A servo motor drives one of a robot's wrist joints through a pair of spur gears. This is the gear on the motor. Distances are from the shoulder of the motor's shaft.

- Shaft: 22 mm, 45 mm long, with a 6 mm key that stands 3 mm proud from 4.5 to 40.5 mm, and an M8 thread in its end.
- Mating gear: 74 teeth, module 2, 20° pressure angle, 20 mm wide from 63 to 83 mm, with its axis 104 mm away.
- Another wheel turns just beyond, so nothing may reach past 87 mm.
- The motor goes in with the gear already on it, through an 80 mm hole.
- Torque: 12 N m steady and 30 N m at peak, at up to 3,000 rpm, in grease.
- Our shop can't grind tooth flanks. The pair may have up to 0.25 mm of play.
- 300 a year.

The centre distance settles the teeth: 104 mm at module 2 makes 104 teeth in all, so 30 are left for this gear. It is 64 mm across the tips and passes the 80 mm hole.

The mesh lies beyond the end of the shaft, so the pinion is a long sleeve, 40 mm outside, with its teeth from 62 to 84 mm. They overlap the mating gear by 1 mm on each side and stay 3 mm short of the next wheel.

The 22 mm bore and its keyway run to 72 mm. A 30 mm counterbore, 12 mm deep, takes a large washer and the head of the M8 screw that pulls the sleeve onto the shoulder.

At peak the tooth force is 30 / 0.03 = 1,000 N, about 70 MPa at the tooth root. The blank is turned, broached, hobbed and case-hardened, and only the bore is ground. Each tooth is 0.08 mm thin, to leave room for what hardening moves.

The model, in CadQuery:

```python
"""J5 pinion."""

import math
import cadquery as cq


def polar(r, angle):
    return r * math.cos(math.radians(angle)), r * math.sin(math.radians(angle))


def thinning(module, teeth):
    return round(BACKLASH + QUENCH * module * teeth, 2)


CHAMFER = 0.5
BACKLASH, QUENCH = 0.05, 0.0005

module, teeth, start, end = 2, 30, 62, 84
hub, tip = 40 / 2, module * (teeth + 2) / 2
shaft, relief, shoulder = 22 / 2, 30 / 2, end - 12
key, key_to = 6, 14.3


def half_gap(module, teeth, r, thinned, pressure_angle=20):
    """Half the angle of the gap between two involute teeth at a radius."""
    pitch, involute = module * teeth / 2, lambda angle: math.tan(angle) - angle
    pressure = math.radians(pressure_angle)
    roll = math.acos(min(pitch * math.cos(pressure) / r, 1))
    return math.degrees((math.pi * module / 4 + thinned / 2) / pitch - involute(pressure) + involute(roll))


def flank_radii(pitch, root, tip):
    """Root, foot of the involute, a point on it, and tip."""
    foot = max(root, pitch * math.cos(math.radians(20)) + 0.1 * (tip - root))
    return root, foot, 0.55 * foot + 0.45 * tip, tip


def tooth_gap(flank):
    """A gap about the first axis, from the four points of one flank."""
    other = [(a, -b) for a, b in flank]
    return (
        cq.Workplane("XY", origin=(0, 0, start))
        .moveTo(*other[0])
        .lineTo(*other[1])
        .threePointArc(other[2], other[3])
        .lineTo(flank[3][0] + 1, 0)
        .lineTo(*flank[3])
        .threePointArc(flank[2], flank[1])
        .lineTo(*flank[0])
        .close()
        .extrude(end - start)
    )


# The half section, (radius, z), with every square outer corner chamfered
blank = (
    cq.Workplane("XZ")
    .polyline([
        (hub - CHAMFER, 0),
        (hub, CHAMFER),
        (hub, start),
        (tip - CHAMFER, start),
        (tip, start + CHAMFER),
        (tip, end - CHAMFER),
        (tip - CHAMFER, end),
        (relief + CHAMFER, end),
        (relief, end - CHAMFER),
        (relief, shoulder),
        (shaft + CHAMFER, shoulder),
        (shaft, shoulder - CHAMFER),
        (shaft, CHAMFER),
        (shaft + CHAMFER, 0),
    ])
    .close()
    .revolve(360, (0, 0, 0), (0, 1, 0))
)

# Spur teeth, one of them on +x
pitch = module * teeth / 2
radii = flank_radii(pitch, pitch - 1.25 * module, pitch + 1.05 * module)
gap = tooth_gap([polar(r, half_gap(module, teeth, r, thinning(module, teeth))) for r in radii]).val()
gaps = (
    cq.Workplane("XY")
    .polarArray(0, 180 / teeth, 360, teeth)
    .eachpoint(lambda location: gap.moved(location))
)

keyway = cq.Workplane("XY").box(key_to, key, shoulder, centered=(False, True, False))

result = blank.cut(gaps).cut(keyway)
```
